This plate closes a microscope's base from below and holds its focus guide and mirror true to the light axis; 3,000 are needed a year. With (right, rear) in mm from that axis, it bears on stand bosses 10 mm above the bench, with M3 threads at (±28, -161) and (±42, 60) and 3 mm dowels at (0, -169) and (-42, 20), and carries the guide post on M4 screws at (-27, -67) and (-27, -45), the mirror block at (0, 1.5) with three M3 aiming screws 11 mm round it, a circuit board at (±31, 103) and (±31, 155), and 4 mm high feet at (±37, -149). A forced focus knob pushes the post up or down with 278 N and rearward with 101 N, through a rack at (-14, -88.4) and 62.5 mm above the bench, stage screws at (±28, -106) must stay within reach, and the opening is 94 mm wide, ends 162 mm back, and in front narrows from -152 to a round nose at -174.

The plate must place two optical parts and stay flat under a forced focus drive. Laser-cut S235 does this cheaply, and zinc protects it.

Feet and bosses leave 6 mm of height, and the plate uses all of it. The rack's forces act 72.6 mm behind the front screw row and 55.5 mm above the middle of the plate, and the rear row lies 221 mm behind the front one. The worst is a push upward: the front row then bears 278 - (278 × 72.6 - 101 × 55.5) / 221 = 212 N, and at the front post screw, 94 mm from that row, the plate bends with 212 × 94 = 19,900 N mm. Beside a 9 mm countersink, over (93 - 9) × 6² / 6 = 504 mm³, that is 40 MPa, far below the yield of 235 MPa. The thickness also gives M3 threads two diameters of length and lets the countersunk heads lie flush.

The front dowel has a 3.03 mm round hole. The rear one has a slot of the same width, 4 mm long, pointing at the front hole: it fixes the angle but accepts scatter in the distance. A laser does not hold this fit, so both are milled to size afterwards, in one set-up.

Two 10 mm holes give a key access to the front stage screws. At the sides and in front, the outline keeps 0.4 mm from the opening.

CAD program (FreeCAD, mm):

```python
"""Base plate."""

import FreeCAD as App
import Part
from FreeCAD import Vector
from math import cos, radians, sin, tan

Z = Vector(0, 0, 1)


def pairs(*places):
    """Each place on the right, and its mirror image on the left."""
    return [(way * x, *rest) for x, *rest in places for way in (1, -1)]


def polar(r, angle):
    return (r * cos(radians(angle)), r * sin(radians(angle)))


def level(places, z):
    return [Vector(x, y, z) for x, y in places]


FOOT = 4
PLATE_TOP, PLATE_SCREWS = 10, pairs((28, -161), (42, 60))
PLATE_SEAT = [(47, 158.4, 5), (-47, 158.4, 5), (-47, -152.2, 5), (0, -200, 61), (47, -152.2, 5)]
PLATE_DOWELS, DOWEL_FIT, DOWEL_SLOT_L = [(0, -169), (-42, 20)], 3.03, 4  # the rear dowel stands in a slot that points to the front one
STAGE_SCREWS = pairs((28, -106), (28, 113))
POST_SCREWS = [(-27, -67), (-27, -45)]
WEDGE_SCREW = (0, 1.5)
TILT_SCREWS = [(x, y + WEDGE_SCREW[1]) for x, y in (polar(11, a) for a in (90, 210, 330))]  # they aim the mirror from below
BOARD_AT = (0, 129, 15)
BOARD_SCREWS = pairs((31, 26), (31, -26))
BOARD_POSTS = [(x, y + BOARD_AT[1]) for x, y in BOARD_SCREWS]


def outline(points, z, inset=0):
    """A face through points. (x, y, r) is a rounded corner."""
    corners = level([p[:2] for p in points], z)
    arcs = []
    for i, (x, y, r) in enumerate(points):
        p = corners[i]
        back = (corners[i - 1] - p).normalize()
        ahead = (corners[(i + 1) % len(corners)] - p).normalize()
        half = back.getAngle(ahead) / 2
        inward = (back + ahead).normalize()
        centre = p + inward * (r / sin(half))
        on_arc = [p + back * (r / tan(half)), centre - inward * r, p + ahead * (r / tan(half))]
        arcs.append([q + (centre - q) * (inset / r) for q in on_arc])
    edges = []
    for arc, following in zip(arcs, arcs[1:] + arcs[:1]):
        edges.append(Part.Arc(*arc).toShape())
        edges.append(Part.LineSegment(arc[2], following[0]).toShape())
    return Part.Face(Part.Wire(edges))


def holes(places, d, depth, sink=0):
    """Cutters for holes that go up from the places, countersunk at the start if sink is given."""
    cutters = []
    for at in places:
        cutter = Part.makeCylinder(d / 2, depth, at, Z)
        if sink:
            cutter = cutter.fuse(Part.makeCone(sink / 2, d / 2, (sink - d) / 2, at, Z))
        cutters.append(cutter)
    return cutters


BASE_PLATE_HOLES = [
    *holes(level(POST_SCREWS, FOOT), 4.5, 6, sink=9.2),
    *holes(level([*PLATE_SCREWS, WEDGE_SCREW], FOOT), 3.4, 6, sink=6.9),
    *holes(level(BOARD_POSTS + TILT_SCREWS, FOOT), 3, 7),
    *holes(level(STAGE_SCREWS[:2], FOOT), 10, 6),
]
DOWEL_HOLE = holes(level(PLATE_DOWELS[:1], FOOT), DOWEL_FIT, PLATE_TOP - FOOT)


def dowel_slot():
    front, rear = level(PLATE_DOWELS, FOOT)
    along = (rear - front).normalize()
    across = Z.cross(along)
    r = DOWEL_FIT / 2
    a = rear - along * (DOWEL_SLOT_L / 2 - r)
    b = rear + along * (DOWEL_SLOT_L / 2 - r)
    return Part.Face(Part.Wire([
        Part.LineSegment(a - across * r, b - across * r).toShape(),
        Part.Arc(b - across * r, b + along * r, b + across * r).toShape(),
        Part.LineSegment(b + across * r, a + across * r).toShape(),
        Part.Arc(a + across * r, a - along * r, a - across * r).toShape(),
    ]))


def base_blank():
    return outline(PLATE_SEAT, FOOT, 0.4).extrude(Z * (PLATE_TOP - FOOT))


part = base_blank()
part = part.cut(dowel_slot().extrude(Z * (PLATE_TOP - FOOT)))
part = part.cut(BASE_PLATE_HOLES + DOWEL_HOLE)

result = part.removeSplitter()
Part.show(result)
```
